- Job: carries a welding robot's wrist and houses its two motors. 600 a year.
- Datum: the end face of the hollow roll shaft; distances forward.
- Shaft: 85 mm across, eight M6 threads on 62 mm, a 5 mm dowel at radius 31.
- Wrist: pivots on a cross axis at 395 mm and is 124 mm wide.
- Pivot carriers from outside, flanges 73 mm from the middle: right spigot 76 mm, six M4 on 86; left 44 mm, four M4 on 55.
- Motors lie crosswise: 60 mm square, 322 mm behind the pivot and 13.8° up, belt on the right; 40 mm square, 216 mm and 19.5°, belt on the left. Belts run 100 mm from the middle.
- Motor plates, 5 mm thick, lie on the prongs' floors: 96 x 60 mm, four M4 at 82 x 36; 76 x 40 mm, four M4 at 62 x 16. They slide 2 mm each way to tighten the belts.
- Belt covers: one on each prong's rim, 22 mm deep, six M4 each.
- Gauge pins for zero, 60 mm from each axis: 6 mm under the shaft, 8 mm at the left eye.
- A 24 mm torch cable follows the axis and bends with the wrist.
- Four motor leads, two of 6 mm and two of 5 mm, run back through the shaft beside it.
- Load: 3.5 kg wrist, 6 kg payload 235 mm past the pivot; 120 N m peak twist.
- Spatter, dust.

The piece hangs far out on the arm, so it is A356-T6. Its hollow shape suits a sand casting on its side, over three cores.

The cable and the motors both want the middle. I split it with a 5 mm ceiling: an open tunnel 88 mm wide below for the cable, a closed chamber above for the motors.

Two prongs reach round the wrist. Their floors are 10 to 12 mm thick as cast, and outside them lie belt rooms 15 mm deep behind milled rims, 180 mm over both. The eyes' inner faces are cast with a pad and milled to 126 mm apart, 1 mm clear of the wrist on each side.

At the root a 12 mm wall takes the shaft's screws. Eight M6 at 9 kN, on a 31 mm radius and with friction of 0.15, hold 330 N m against the 120 N m peak. The dowel sets the angle, and an 85 mm seat centres the shaft.

The model, in build123d:

```python
"""Forearm. The origin lies on the roll axis, 280 mm behind the shaft's end face; -y is forward, z up and -x right.

J4 is the roll axis, J5 the wrist's pivot and J6 the tool's own turn.
"""

import math
from collections import namedtuple
from functools import cache
from build123d import *

X, Y, Z = Vector(1, 0, 0), Vector(0, 1, 0), Vector(0, 0, 1)
FOREARM_L = 675  # from the origin to the wrist's pivot
DRAFT = math.tan(math.radians(1.5))  # castings and mouldings
STOCK = 3  # on cast faces that are machined
GATE_STUB = 6.5  # on the face that the runner is sawn from
LEAD_IN = 0.5
REAM_ROOM = 0.6  # the drill goes so much deeper than the reamer
PITCH = {2.5: 0.45, 3: 0.5, 4: 0.7, 5: 0.8, 6: 1, 8: 1.25, 10: 1.5, 12: 1.75, 14: 2}
CLEARANCE = {3: 3.4, 4: 4.5, 5: 5.5, 6: 6.6, 8: 9, 10: 11, 12: 13.5, 14: 15.5}
COUNTERBORE = {3: 6.5, 4: 8, 5: 10, 6: 11, 8: 15, 10: 18, 14: 24}


def facing(point, way):
    """The plane through a point that looks the given way."""
    way = Vector(way).normalized()
    return Plane(point, x_dir=Y if abs(way.X) > 0.9 else X - way * way.X, z_dir=way)


def side(x):
    """The side view at x: (y, z)."""
    return Plane.YZ.offset(x)


def front(y):
    """The front view at y: (x, z); it looks forward."""
    return Plane.XZ.offset(-y)


def level(z):
    return Plane.XY.offset(z)


def polar(r, angle):
    return r * math.cos(math.radians(angle)), r * math.sin(math.radians(angle))


def circle_of(centre, way, diameter, count, start=0.0):
    """The points of a bolt circle."""
    plane = facing(centre, way)
    return [plane.from_local_coords(polar(diameter / 2, start + 360 * k / count)) for k in range(count)]


def moved(points, by):
    return [Vector(p) + Vector(by) for p in points]


def wrapped(wheels, inset=0.0):
    """The outline of a cord laid anticlockwise round circles (u, v, r); it passes inside those with a negative r."""
    wheels = [(Vector(u, v), r - inset) for u, v, r in wheels]
    if len(wheels) == 1:
        return Wire.make_circle(wheels[0][1], Plane(wheels[0][0]))
    normals = []
    for (a, ra), (b, rb) in zip(wheels, wheels[1:] + wheels[:1]):
        normals.append(math.degrees(math.atan2((b - a).Y, (b - a).X) - math.acos((ra - rb) / (b - a).length)))
    edges = []
    for k, (c, r) in enumerate(wheels):
        sweep = (normals[k] - normals[k - 1]) % 360 - (360 if r < 0 else 0)
        arc = [c + Vector(polar(r, normals[k - 1] + sweep * f)) for f in (0, 0.5, 1)]
        c2, r2 = wheels[(k + 1) % len(wheels)]
        edges += [Edge.make_three_point_arc(*arc), Edge.make_line(arc[2], c2 + Vector(polar(r2, normals[k])))]
    return Wire(edges)


def corners(*points):
    """The circles that round the corners (u, v, r) of an anticlockwise polygon."""
    wheels = []
    for k, (u, v, r) in enumerate(points):
        p = Vector(u, v)
        a, b = ((Vector(q[:2]) - p).normalized() for q in (points[k - 1], points[(k + 1) % len(points)]))
        c = p + (a + b).normalized() * (r / math.sin(math.radians(a.get_angle(b)) / 2))
        wheels.append((c.X, c.Y, r if b.cross(a).Z > 0 else -r))
    return wheels


def oblong(u0, u1, v0, v1, r):
    return corners((u0, v0, r), (u1, v0, r), (u1, v1, r), (u0, v1, r))


def prism(wheels, plane, *heights, inset=0.0, draft=DRAFT):
    """An outline drawn from the plane to one height or two, leaning in by the draft on either side of the plane."""
    heights = sorted({*heights, 0} if len(heights) == 1 or draft and heights[0] * heights[1] < 0 else heights)
    if not draft:
        return Solid.extrude(Face(plane.offset(heights[0]) * wrapped(wheels, inset)), plane.z_dir * (heights[1] - heights[0]))
    return Solid.make_loft([plane.offset(h) * wrapped(wheels, inset + abs(h) * draft) for h in heights], ruled=True)


def plate(wheels, plane, *heights, inset=0.0):
    return prism(wheels, plane, *heights, inset=inset, draft=0)


def section_of(profile):
    """A face from points (u, v), or (u, v, radius) where the corner is rounded."""
    with BuildSketch() as sketch:
        Polygon(*[p[:2] for p in profile], align=None)
        for u, v, r in (p for p in profile if len(p) == 3):
            fillet(sketch.vertices().sort_by_distance((u, v, 0))[0], r)
    return sketch.sketch.face()


def turned(profile, plane=Plane.XY):
    """A profile (radius, height) revolved about the plane's normal."""
    return plane.location * Solid.revolve(Plane.XZ * section_of(profile), 360, Axis.Z)


def rod(d, plane, z0, z1):
    return Solid.make_cylinder(d / 2, abs(z1 - z0), plane.offset(min(z0, z1)))


def block(x0, x1, y0, y1, z0, z1):
    return Solid.make_box(x1 - x0, y1 - y0, z1 - z0, Plane((x0, y0, z0)))


def cut(*solids):
    add(list(solids), mode=Mode.SUBTRACT)


def keep(solid):
    add(solid, mode=Mode.INTERSECT)


Flat = namedtuple("Flat", "name plane wheels height opening", defaults=(0,))  # a faced seat, round an opening
Pocket = namedtuple("Pocket", "name plane wheels height")
Bore = namedtuple("Bore", "name plane d height core fit island", defaults=(0, False, 0))  # core: as cast; fit: H7, with a lead-in
Holes = namedtuple("Holes", "name points way d depth kind pitch counterbore sunk point", defaults=("drill", 0, 0, 0, 0))  # point: the angle of a conical floor


def bore(name, mouth, way, d, depth, core=0, fit=False, island=0):
    return Bore(name, facing(Vector(mouth) - Vector(way).normalized() * depth, way), d, depth, core, fit, island)


def clear(name, points, way, size, depth, sunk=0):
    """Clearance holes for screws of that size, counterbored so deep."""
    return Holes(name, moved(points, (0, 0, 0)), Vector(way).normalized(), CLEARANCE[size], depth, "drill", 0, COUNTERBORE[size] if sunk else 0, sunk)


def drilled(name, points, way, d, depth, kind="drill", point=0):
    return Holes(name, moved(points, (0, 0, 0)), Vector(way).normalized(), d, depth, kind, point=point)


def tapped(name, points, way, size, depth, through=False, pitch=0):
    return Holes(name, moved(points, (0, 0, 0)), Vector(way).normalized(), size, depth, "tap through" if through else "tap", pitch or PITCH[size])


def core_hole(holes):
    """Diameter and depth of the drill under a thread."""
    return round((holes.d - holes.pitch) * 10 + 0.01) / 10, holes.depth + 2 * holes.pitch


GAUGE_D, GAUGE_DEPTH = 6, 8  # a joint stands at its zero when a gauge pin lies in the notches or holes on both sides of its seam


def zero_notch(centre, way, out, r, d=GAUGE_D, depth=GAUGE_DEPTH):
    """In the rim of the face that looks that way, r from the joint's axis."""
    return Pocket("zero notch", Plane(Vector(centre) - way * depth, x_dir=out, z_dir=way), [(r, 0, d / 2), (r + d + 2, 0, d / 2)], depth + 1)


def tools_of(feature):
    """What a feature takes away."""
    f = feature
    if isinstance(f, (Flat, Pocket)):
        return [plate(f.wheels, f.plane, f.height)]
    if isinstance(f, Bore):
        r, inner = f.d / 2, f.island / 2
        mouth = [(r, f.height - LEAD_IN), (r + LEAD_IN, f.height)] if f.fit else [(r, f.height)]
        return [turned([(inner, 0), (r, 0), *mouth, (inner, f.height)], f.plane)]
    profile = [(f.d / 2, 0), (f.d / 2, -f.depth), (0, -f.depth), (0, 0)]
    if f.kind in ("tap", "ream"):
        d, depth = core_hole(f) if f.pitch else (f.d - 0.25, f.depth + REAM_ROOM)
        profile[2:3] = [(d / 2, -f.depth), (d / 2, -depth), (0, -depth)]
    if f.point:
        profile[2] = (0, -f.depth - f.d / 2 / math.tan(math.radians(f.point / 2)))
    if f.sunk:
        profile[:1] = [(f.counterbore / 2, 0), (f.counterbore / 2, -f.sunk), (f.d / 2, -f.sunk)]
    hole = turned(profile)
    return [facing(p, f.way).location * hole for p in f.points]


def machine(features):
    """Cuts the faces and bores one by one, then all holes."""
    for feature in features:
        if not isinstance(feature, Holes):
            cut(*tools_of(feature))
    holes = [tool for feature in features if isinstance(feature, Holes) for tool in tools_of(feature)]
    if holes:
        cut(*holes)


Servo = namedtuple("Servo", "flange thick length pilot pcd screw shaft reach")
SERVO_200 = Servo(60, 7, 118, 50, 70, 5, 14, 30)
SERVO_100 = Servo(40, 5, 108, 30, 46, 4, 8, 25)


def radial(angle):
    """Across a joint that lies along x; angles run from +y toward +z."""
    return Vector(0, *polar(1, angle))


J4_FACE = 280
J4_ZERO_R = 60
J4_PCD = 62
J5 = Vector(0, -FOREARM_L, 0)
FORK = [(J5.Y, 0, 59), (-622, -48, -12), (-375, -381, -400), (-321, 37, 18), (-323, 100, 20), (-410, -330, 450), (-657, 72.2, -15)]
PRONG_IN = 63
PRONG_FLOOR = 73
PRONG_RIM = 90
CROTCH = -535
ROOT, ROOT_WALL, TUNNEL, CEILING = -277, -292, 44, 38
COVER_BOLTS = [(-670, 54), (-505, 105), (-314, 112), (-311, 28), (-502, 4), (-663, -53)]
FORK_PAD_Z = 124
GROMMET, GROMMET_D, CEILING_T = Vector(0, -420, CEILING), 26, 5  # the motors' leads leave their chamber here
BeltDrive = namedtuple("BeltDrive", "side servo small large teeth slope")
J5_BELT = BeltDrive(-1, SERVO_200, 40, 48, 259, 13.8)
J6_BELT = BeltDrive(1, SERVO_100, 18, 72, 190, 19.5)
BELT_PITCH = 3
SLOT = 2


def pitch_radius(teeth):
    return teeth * BELT_PITCH / 2 / math.pi


def belt_span(belt):
    free, step = (belt.teeth - (belt.small + belt.large) / 2) * BELT_PITCH, pitch_radius(belt.large) - pitch_radius(belt.small)
    return (free + math.sqrt(free ** 2 - 8 * step ** 2)) / 4


def motor_seat(belt):
    """The prong's floor at a wrist motor; its x runs along the belt."""
    return Plane(J5 + radial(belt.slope) * belt_span(belt) + X * belt.side * PRONG_FLOOR, x_dir=radial(belt.slope), z_dir=X * belt.side)


def plate_bolts(belt):
    half = belt.servo.flange / 2
    return [Vector(u * (half + 11), v * (half - 12)) for u in (-1, 1) for v in (-1, 1)]


def plate_outline(belt, grow=0):
    half = belt.servo.flange / 2
    return oblong(-half - 18 - grow, half + 18 + grow, -half - grow / 3, half + grow / 3, 6 + grow / 3)


def upright_window(belt, grow):
    """The motor stands square in the arm, whatever the slope of its belt."""
    centre, half = motor_seat(belt).origin, belt.servo.flange / 2 + grow
    return oblong(centre.Y - half - SLOT, centre.Y + half + SLOT, centre.Z - half, centre.Z + half, 6)


def plate_seat(belt):
    seat = motor_seat(belt)
    return facing(seat.origin, seat.z_dir)


def prong_cuts(belt):
    s, seat = belt.side, plate_seat(belt)
    rim = facing(X * s * PRONG_RIM, X * s)
    return [Flat("cover seat", rim, oblong(-742, -295, *sorted((-66 * s, 128 * s)), 5), STOCK + 1),
            tapped("cover screws", [(s * PRONG_RIM, y, z) for y, z in COVER_BOLTS], X * s, 4, 9),
            Pocket("motor plate seat", seat, plate_outline(belt, 3), PRONG_RIM - PRONG_FLOOR),
            tapped("motor plate screws", [seat.from_local_coords(p) for p in plate_bolts(belt)], X * s, 4, 9, through=True)]


EYE_PAD_R, EYE_R, EYE_CORNER, EYE_DEPTH = 50, 62, 11, 73  # the wrist's cheeks run between the prongs' eyes, whose inner faces are cast with a pad and milled


def eye_faces(s):
    """From above (1) or below (-1), each half way."""
    ends = sorted((s * (J5.Y - EYE_R - EYE_CORNER), s * (J5.Y + EYE_PAD_R + 1 + EYE_CORNER)))
    outlines = [oblong(*sorted((u * PRONG_IN, u * (PRONG_IN - 2 * EYE_CORNER - 1))), *ends, EYE_CORNER) for u in (-1, 1)]
    return [Pocket("inner face of the eye", facing(Z * -s, Z * s), outline, EYE_DEPTH) for outline in outlines]


CARRIER_BOLTS = circle_of(J5 - X * PRONG_FLOOR, -X, 86, 6)
SLEEVE_BOLTS = circle_of(J5 + X * PRONG_FLOOR, X, 55, 4, 45)
FORK_BOLTS = circle_of(Y * ROOT_WALL, -Y, J4_PCD, 8, 22.5)
J5_ZERO_R, J5_ZERO_ANGLE, J5_ZERO_D = 60, -70, 8  # the pin's hole in the wrist; at zero the wrist's tool end looks forward
FORK_CUTS = [
    Flat("root face", facing(Y * ROOT, Y), [(0, 0, 63)], GATE_STUB),
    bore("shaft seat", Y * ROOT, Y, 85, ROOT + J4_FACE, fit=True),
    bore("cable way", Y * -J4_FACE, Y, 44, 16),
    clear("fork screws", moved(FORK_BOLTS, Y * (-J4_FACE - ROOT_WALL)), Y, 6, -J4_FACE - ROOT_WALL + STOCK),
    drilled("dowel", [(J4_PCD / 2, -J4_FACE, 0)], Y, 5.05, 9, "ream"),
    zero_notch(Y * ROOT, Y, -Z, J4_ZERO_R, depth=ROOT - ROOT_WALL + 1),
    Pocket("seat of the fork screws", facing(Z * (CEILING - 1), -Z), oblong(-TUNNEL + 0.5, TUNNEL - 0.5, -ROOT_WALL, 26 - ROOT_WALL, 10.5), 98),
    *prong_cuts(J5_BELT),
    Bore("carrier face", facing(J5 - X * PRONG_FLOOR, -X), 98, PRONG_RIM - PRONG_FLOOR, core=68),
    bore("carrier seat", J5 - X * PRONG_FLOOR, -X, 76, 13, core=68, fit=True),
    tapped("carrier screws", CARRIER_BOLTS, -X, 4, 11, through=True),
    *prong_cuts(J6_BELT),
    Bore("sleeve face", facing(J5 + X * PRONG_FLOOR, X), 70, STOCK + 1, core=36),
    bore("sleeve seat", J5 + X * PRONG_FLOOR, X, 44, 13, core=36, fit=True),
    tapped("sleeve screws", SLEEVE_BOLTS, X, 4, 11, through=True),
    zero_notch(J5 + X * PRONG_RIM, X, radial(J5_ZERO_ANGLE - 90), J5_ZERO_R, J5_ZERO_D, PRONG_RIM - PRONG_IN + 1),
    Flat("top pad", level(FORK_PAD_Z), oblong(-46, 46, -484, -446, 3), STOCK + 1),
    *eye_faces(1),
    *eye_faces(-1),
]


@cache
def fork_skin():
    with BuildPart() as fork:
        add(prism(FORK, side(0), -PRONG_RIM - STOCK, PRONG_RIM + STOCK, inset=-2.6))
        add(turned([(0, -ROOT - STOCK - 1.6), (60, -ROOT - STOCK), (60, 312), (57, 480), (0, 482)], front(0)))
        add(prism(oblong(-478, -452, 105, FORK_PAD_Z + 2, 2), side(0), -40, 40))
    return fork.part


def fork_gap():
    """The space between the prongs, as cast."""
    with BuildPart() as gap:
        add(plate(corners((-PRONG_IN, -770, 2), (PRONG_IN, -770, 2), (PRONG_IN, CROTCH - 18, 12), (40, CROTCH, 6), (-40, CROTCH, 6), (-PRONG_IN, CROTCH - 18, 12)), Plane.XY, -100, 150))
        cut(*[rod(2 * EYE_PAD_R, facing(J5, X), s * (PRONG_IN - STOCK), s * PRONG_IN) for s in (-1, 1)])
    return gap.part


@cache
def fork_room():
    """The gap, the open tunnel for the torch cable, and the motor chamber."""
    tunnel = corners((-TUNNEL, -100, 2), (TUNNEL, -100, 2), (TUNNEL, CEILING, 8), (-TUNNEL, CEILING, 8))
    with BuildPart() as room:
        add(plate(FORK, side(0), 8 - PRONG_FLOOR, PRONG_FLOOR - 8, inset=4.5))
        keep(block(-70, 70, CROTCH + 7, -300, -60, 130))
        cut(plate(tunnel, front(0), 290, 550, inset=-CEILING_T))
        add([fork_gap(), plate(tunnel, front(0), STOCK - 1 - ROOT_WALL, 560), rod(GROMMET_D, facing(GROMMET, Z), -8, 12)])
        add(plate(corners((-302, -100, 2), (-302, -36, 10), (-400, -27, 200), (-500, -6, 2), (-500, -100, 2)), side(0), -62, 62))
    return room.part


def prong_pocket(belt):
    """The belt's room in a prong, and the holes through its floor."""
    s = belt.side
    with BuildPart() as pocket:
        add(prism(FORK, side(s * (PRONG_FLOOR + 2)), s * 50, inset=8, draft=-0.01))
        cut(*[rod(11, side(0).shift_origin((0, y, z)), s * 60, s * 100) for y, z in COVER_BOLTS])
        add(plate(upright_window(belt, 1.5), side(0), s * 60, s * 80))
        add(plate(upright_window(J6_BELT if s < 0 else J5_BELT, -4), side(0), s * 60, s * 80))
        add(rod(68 if s < 0 else 36, facing(J5, X), s * 55, s * 80))
    return pocket.part


with BuildPart() as fork:
    add(fork_skin())
    cut(fork_room())
    cut(prong_pocket(J5_BELT), prong_pocket(J6_BELT))
    machine(FORK_CUTS)

result = fork.part
```
